- Cross-wall in a hollow cart arm, just behind the well of a swivelling caster.
- Datum: y from the cart's centreline, z from the floor.
- It joins an inner wall (back face at y 1,321, top at z 350), an outer beam (y 2,013), the deck (z 440.5) and a lower flange (z 58).
- At the inner top corner a ledge, z 350 to 358, reaches out to y 1,378. A kerb with its back at y 1,365 stands on it up to the deck.
- Two beams from the caster are welded to it at y 1,547 and 1,879, above z 360. Together they bring up to 23.3 kN upward. With the wheels swung 45° toward the cart's centreline they bring 21.3 kN, 16.1 of it through the inner beam.
- The caster's wheels sweep a radius of 283 about a point 305 from the rib's middle plane.
- Cooling air for battery and motors passes along the arm: at least 250 cm².
- 40 a year.

The wheels pass 22 from the rib's middle plane, so it has to be a plain plate with no flange on that side. At 7.94 thick it leaves 18.

The plate fills the arm from wall to beam and from flange to deck, 692 x 382.5. Its inner top corner is stepped: the ledge sits in the lower step, with 6 free above and beyond it, and the upper step backs the kerb.

Three round holes of 110, 230 apart, pass the air: 285 cm². They lie low, at z 155, away from the caster's beams.

The two beams bend the rib with at most 2.7 kN m, at the inner one, when the wheels are swung 45° inward. Through a hole the section modulus is still about 110,000 mm³, which gives 25 MPa. Ordinary S235 does.

Everything is in one flat outline, so it is laser-cut and goes straight to welding.

The model, in build123d:

```python
"""Caster rib, drawn flat: its x is the brief's y, and its y the brief's z.

In on_arc, on_flank and edge_y, x runs along the cart instead; the cut-out is the gap between the cart's arms.
"""

from math import cos, radians, sin, sqrt, tan
from build123d import *

T_BAR = 6.35
T_WEB = 7.94
T_DECK = 9.53
ROOT_GAP = 0.1  # of welded seams along curved edges
LAND = 12  # a plate runs on so far past a fillet weld
DECK_Z = 450
CLEARANCE = 50
OVERHANG = 12
UNDER_Z, FLANGE_Z = DECK_Z - T_DECK, CLEARANCE + T_WEB
NOSE_X, NOSE_R, BLEND_ANGLE, FLANK_R, FLARE = 700, 600, 43, 3300, 13
KERB_SETBACK, KERB_T, KERB_H, LEDGE_SETBACK = 55, 7.938, 82.55, 75
SHELF_Z = UNDER_Z - KERB_H
WALL_TOP = SHELF_Z - T_WEB
LIFT_Y = 1905
CUP_D = 215.9
OUTER_FACE_Y = LIFT_Y + CUP_D / 2 + ROOT_GAP
CASTER_BAY = 610
VENT_Z = 155
VENT_D = 110
VENT_PITCH = 230
AXLE_X = 500
WHEELBASE = 2460
CASTER_X = AXLE_X + WHEELBASE


def on_arc(centre, radius, slope):
    """The point of the cut-out's edge at which it runs at that angle to x."""
    return centre[0] - radius * sin(radians(slope)), centre[1] + radius * cos(radians(slope))


def on_flank(setback, run):
    x, y = on_arc(FLANK_CENTRE, FLANK_R + setback, FLARE)
    return x + run * cos(radians(FLARE)), y + run * sin(radians(FLARE))


def edge_y(x, setback):
    x0, y0 = on_flank(setback, 0)
    return y0 + (x - x0) * tan(radians(FLARE)) if x > x0 else FLANK_CENTRE[1] + sqrt((FLANK_R + setback) ** 2 - (x - FLANK_CENTRE[0]) ** 2)


NOSE_CENTRE = (NOSE_X + NOSE_R, 0)
FLANK_CENTRE = on_arc(NOSE_CENTRE, NOSE_R - FLANK_R, BLEND_ANGLE)
WALL_BACK = OVERHANG + T_WEB
CASTER_RIB_X = CASTER_X - CASTER_BAY / 2


def panel(x0, x1, y0, y1, radius=0):
    with BuildSketch() as outline:
        with Locations(((x0 + x1) / 2, (y0 + y1) / 2)):
            RectangleRounded(x1 - x0, y1 - y0, radius) if radius else Rectangle(x1 - x0, y1 - y0)
    return outline.sketch


def holes(points, diameter, plane=Plane.XY):
    with BuildSketch(plane) as pattern:
        with Locations(*points):
            Circle(diameter / 2)
    return pattern.sketch


def vents(y0, y1):
    """A row of round holes that lets the air of battery and motors through."""
    count = int((y1 - y0) // VENT_PITCH)
    return holes([((y0 + y1) / 2 + VENT_PITCH * (k - (count - 1) / 2), VENT_Z) for k in range(count)], VENT_D)


def cross_plate(y0, y1):
    with BuildSketch() as outline:
        add(panel(y0, y1, FLANGE_Z, UNDER_Z))
        add(vents(y0, y1), mode=Mode.SUBTRACT)
    return outline.sketch


def arm_rib(x, end=OUTER_FACE_Y):
    """From the back of the cut-out wall to the outer beam, stepped to carry the ledge and to back the kerb."""
    start = edge_y(x + T_WEB / 2, WALL_BACK) + ROOT_GAP
    with BuildSketch() as outline:
        add(cross_plate(start, end))
        for setback, top in ((LEDGE_SETBACK + LAND / 2, SHELF_Z + T_BAR), (KERB_SETBACK + KERB_T, UNDER_Z)):
            add(panel(start, edge_y(x + T_WEB / 2, setback) + ROOT_GAP, WALL_TOP, top), mode=Mode.SUBTRACT)
    return outline.sketch


with BuildPart() as rib:
    extrude(arm_rib(CASTER_RIB_X), T_WEB / 2, both=True)

result = rib.part
```
